A welding torch has to ride beside a robot's tool axis, on a mount that comes back to the same place after it has been off. Taking the front of a 42 mm insulating disc as x = 0 and its centre as z = 0, the mount is held there by one M8 screw in a 10.1 mm insulating bush and a plain 6 mm glass-epoxy pin at z = 14, which must not work loose; the torch's clamp stands on a level face at z = 72, with M6 threads at x = 43 and 61 and 4 mm pins at (37, 8) and (67, −8) in x and y. The torch's axis lies at z = 128, and up to 60 N acts there in any direction, amid spatter.

Two faces at right angles call for an L. I mill it from 6061-T6 plate: the whole profile is cut from one side, 32 mm wide, so both faces come from one set-up and stay square. Anodising finishes it.

The upright leg is 19 mm thick and the level one 16 mm, with a 14 mm radius inside the corner. The weakest place is at the 10.2 mm hole for the bush. Sixty newtons at 128 mm make 7.7 N m, and 7,700 / (21.8 × 19² / 6) gives about 6 MPa, so the part is stiff rather than highly stressed.

An M5 thread from the side meets each glass-epoxy pin, so a screw can lock it. The clamp's M6 screws come up through the level leg. Two 4 mm pins pressed 7 mm deep, set diagonally, put the clamp back where it was.

The bracket itself comes back to the same place on two glass-epoxy pins, at z = 14 and z = −14, as it could turn about a single one. The bush has 0.1 mm of play in its hole and the M8 screw 0.2 mm in the bush's 8.2 mm bore, so 0.15 mm either way at 14 mm from the pin, and 0.15 × 114 / 14 = 1.2 mm at the torch's axis. With two pins, 0.03 mm of play at each leaves 0.015 × 128 / 14 = 0.14 mm there. The second pin passes through the disc into the face behind it, so I ask the disc's designer for a second 6.2 mm hole at z = −14, and the designer of that face for a second 6 mm press-fit hole, 8 mm deep. That hole and the bracket's own are reamed 28 ± 0.01 mm from the first, so that both pins enter.

CAD program (build123d, mm):

```python
"""Torch bracket. Its back, which lies on the insulating disc, is at x = 202 here; y and z start at the disc's centre."""

import math
from build123d import *

ADD, CUT = Mode.ADD, Mode.SUBTRACT
CLEAR = {3: 3.4, 4: 4.5, 5: 5.5, 6: 6.6, 8: 9, 10: 11, 12: 13.5, 16: 17.5}
GRIP = 0.025  # of a bearing or pin in its seat, taken off the bore
BRACKET_X = 202
BRACKET_THICK = 19
BRACKET_HALF = 16
BRACKET_LEG = 72
BRACKET_END = 274
BRACKET_PINS = [(0, 14), (0, -14)]  # two, so that the bracket can't turn
CLAMP_FOOT_SCREWS = [(245, 0), (263, 0)]
PIN_D = 4
CLAMP_PINS = [(239, 8), (269, -8)]
PIN_SEAT = 7


def point(axis, s, a=0, b=0):
    return Vector({"x": (s, a, b), "y": (a, s, b), "z": (a, b, s)}[axis])


def sketch(corners):
    """A flat face through (point, corner radius) pairs."""
    ends = []
    for (before, _), (here, r), (after, _) in zip(corners[-1:] + corners, corners, corners[1:] + corners[:1]):
        u, v = (before - here).normalized(), (after - here).normalized()
        half = math.radians(u.get_angle(v)) / 2
        run = r / math.tan(half) if r else 0
        ends.append((here + u * run, here + (u + v).normalized() * (r / math.sin(half) - r) if r else None, here + v * run))
    edges = []
    for (a, middle, b), following in zip(ends, ends[1:] + ends[:1]):
        if middle is not None:
            edges.append(Edge.make_three_point_arc(a, middle, b))
        if (following[0] - b).length > 1e-5:
            edges.append(Edge.make_line(b, following[0]))
    return Face(Wire(edges))


def outline(axis, s, corners):
    return sketch([(point(axis, s, *c[:2]), c[2] if len(c) > 2 else 0) for c in corners])


def block(axis, corners, start, end, mode=ADD, draft=0):
    """An extruded outline, which narrows by its draft from start to end."""
    extrude(outline(axis, start, corners), abs(end - start), dir=point(axis, math.copysign(1, end - start)), taper=draft, mode=mode)


def turned(axis, profile, spots=((0, 0),), mode=ADD):
    """A profile of (radius, place, corner radius) revolved about each spot."""
    side = (0, 1) if axis == "x" else (1, 0)
    shape = Solid.revolve(sketch([(point(axis, c[1], c[0] * side[0], c[0] * side[1]), c[2] if len(c) > 2 else 0) for c in profile]), 360, Axis((0, 0, 0), point(axis, 1)))
    with Locations(*[point(axis, 0, *spot) for spot in spots]):
        add(shape, mode=mode)


def rod(axis, d, start, end, spots=((0, 0),), mode=ADD, bore=0):
    turned(axis, [(bore / 2, start), (d / 2, start), (d / 2, end), (bore / 2, end)], spots, mode)


def holes(axis, d, start, end, spots=((0, 0),)):
    rod(axis, d, start, end, spots, CUT)


def pin_holes(axis, d, mouth, end, spots=((0, 0),)):
    """Blind and reamed; they end in the drill's point."""
    way = math.copysign(1, end - mouth)
    turned(axis, [(0, mouth - 2 * way), (d / 2, mouth - 2 * way), (d / 2, end), (0, end + way * d / 2 * math.tan(math.radians(31)))], spots, CUT)


BRACKET_LOCKS = [(BRACKET_X + BRACKET_THICK / 2, z) for _, z in BRACKET_PINS]

x0, x1, leg = BRACKET_X, BRACKET_X + BRACKET_THICK, BRACKET_LEG
with BuildPart() as bracket:
    block("y", [(x0, -22, 2), (x0, leg, 32), (BRACKET_END, leg, 1), (BRACKET_END, leg - 16, 1), (x1, leg - 16, 14), (x1, -22, 2)], -BRACKET_HALF, BRACKET_HALF)
    holes("x", 10.2, x0, x1)
    holes("x", 6, x0, x1, BRACKET_PINS)
    holes("z", CLEAR[6], leg - 16, leg, CLAMP_FOOT_SCREWS)
    pin_holes("z", PIN_D - GRIP, leg, leg - PIN_SEAT, CLAMP_PINS)
    holes("y", 5, -BRACKET_HALF, 0, BRACKET_LOCKS)
    holes("y", 10, -BRACKET_HALF, -BRACKET_HALF + 4, BRACKET_LOCKS)

result = bracket.part
```
